At the foot of a robot arm, a hollow gear carries the swing motor's turn down to a reducer. Heights are in mm above the reducer's mounting face, on the swing axis.

- Motor pinion: 32 teeth, module 1.5, 126 from the axis, teeth from 29 to 45.
- Reducer: three gears of 33 teeth, module 1.5, evenly spaced 67.5 from the axis, teeth from -13 to -3.
- Ball bearings: 90×115×13 from 11 to 24, and 75×95×10 from 47 to 57. Their outer rings slide in the housing.
- A standing pipe of 60 diameter passes through the middle without contact.
- Room: 98 diameter from -16 to 0, 107 up to 11, and 213 from 24 to 47.
- Peak torque 81 N m, speed 1,050 rpm, in grease.
- 3,000 a year.

The centre distances fix the teeth: 2 × 126 / 1.5 - 32 = 136 above, and 2 × 67.5 / 1.5 - 33 = 57 below. I make both rims in one piece, so no joint has to carry the torque between them.

The lower rim is worst loaded for its width: 81 / 0.0428 / 3 = 630 N per mesh, or about 100 MPa at the tooth root over 10 mm of contact. Case-hardened 16MnCr5 has ample strength and resists wear.

A forged blank suits a 207 mm disc on a slender hub. Turning follows, then hobbing of the upper rim and shaping of the lower. The neck above the lower rim is 80 across, under that rim's root of 81.75, and 13 long, so the shaping cutter can run out. A usual hob of 50 to 63 mm would reach 14 to 16 past the rim and cut into the bearing seat. The lower rim is 12 wide and overlaps the 10 mm reducer gears on both sides.

The bearing seats are ground 0.02 oversize to grip the inner rings, as the outer ones slide. A bore of 66 leaves 3 mm round the pipe.

The part in CadQuery (millimetres):

```python
"""Centre gear, upright on the swing axis; the reducer's mounting face is at z = 196."""

import math
import cadquery as cq

LEAD = 0.5  # lead-in chamfer
GRIP = 0.02
BACKLASH = 0.08  # off each tooth's thickness, in modules


def polar(r, angle):
    return r * math.cos(math.radians(angle)), r * math.sin(math.radians(angle))


def lead_ins(profile, size):
    """The anticlockwise profile with a chamfer on each square outside corner."""
    points, out = [cq.Vector(*p) for p in profile], []
    for before, corner, after in zip([points[-1], *points], points, [*points[1:], points[0]]):
        come, go = (corner - before).normalized(), (after - corner).normalized()
        if come.cross(go).z > 0.9999:
            out += [corner - come * size, corner + go * size]
        else:
            out.append(corner)
    return [(p.x, p.y) for p in out]


def turned(profile):
    """Revolves a profile of (diameter, height) about z."""
    points = lead_ins([(d / 2, z) for d, z in profile], LEAD)
    return cq.Workplane("XZ").polyline(points).close().revolve(360, (0, 0, 0), (0, 1, 0))


def tooth_gap(module, count, z0, z1):
    """The gap that follows the tooth on +x; involute flanks of 20 degrees."""
    pitch_r, pressure = module * count / 2, math.radians(20)
    base_r, root_r, tip_r = pitch_r * math.cos(pressure), pitch_r - 1.25 * module, pitch_r + module

    def half_tooth(r):
        roll = math.acos(min(base_r / r, 1))
        return math.degrees((math.pi / 2 - BACKLASH) / count + math.tan(pressure) - pressure - math.tan(roll) + roll)

    radii = (root_r, pitch_r, tip_r)
    near = [polar(r, half_tooth(r)) for r in radii]
    far = [polar(r, 360 / count - half_tooth(r)) for r in radii]
    return (
        cq.Workplane("XY", origin=(0, 0, z0))
        .moveTo(*near[0])
        .threePointArc(near[1], near[2])
        .lineTo(*polar(tip_r + 0.6, 180 / count))
        .lineTo(*far[2])
        .threePointArc(far[1], far[0])
        .close()
        .extrude(z1 - z0)
    )


def teeth(module, count, z0, z1):
    """The tooth gaps to cut from a blank between two heights."""
    gap = tooth_gap(module, count, z0, z1).val()
    return cq.Workplane("XY").polarArray(0, 0, 360, count).eachpoint(lambda loc: gap.moved(loc))


J1_MODULE = 1.5
J1_SUN = 57
J1_WHEEL = 136


def tip_d(module, count):
    return module * (count + 2)


CENTRE_GEAR_TEETH = [(J1_MODULE, J1_SUN, 182, 194), (J1_MODULE, J1_WHEEL, 226, 240)]
CENTRE_GEAR = [
    (66, 182), (tip_d(J1_MODULE, J1_SUN), 182), (tip_d(J1_MODULE, J1_SUN), 194), (80, 194), (80, 207), (90 + GRIP, 207), (90 + GRIP, 220), (97, 220), (97, 226),
    (tip_d(J1_MODULE, J1_WHEEL), 226), (tip_d(J1_MODULE, J1_WHEEL), 240), (81, 240), (81, 243), (75 + GRIP, 243), (75 + GRIP, 252.5), (66, 252.5),
]

gear = turned(CENTRE_GEAR)
for rim in CENTRE_GEAR_TEETH:
    gear = gear.cut(teeth(*rim))

result = gear
```
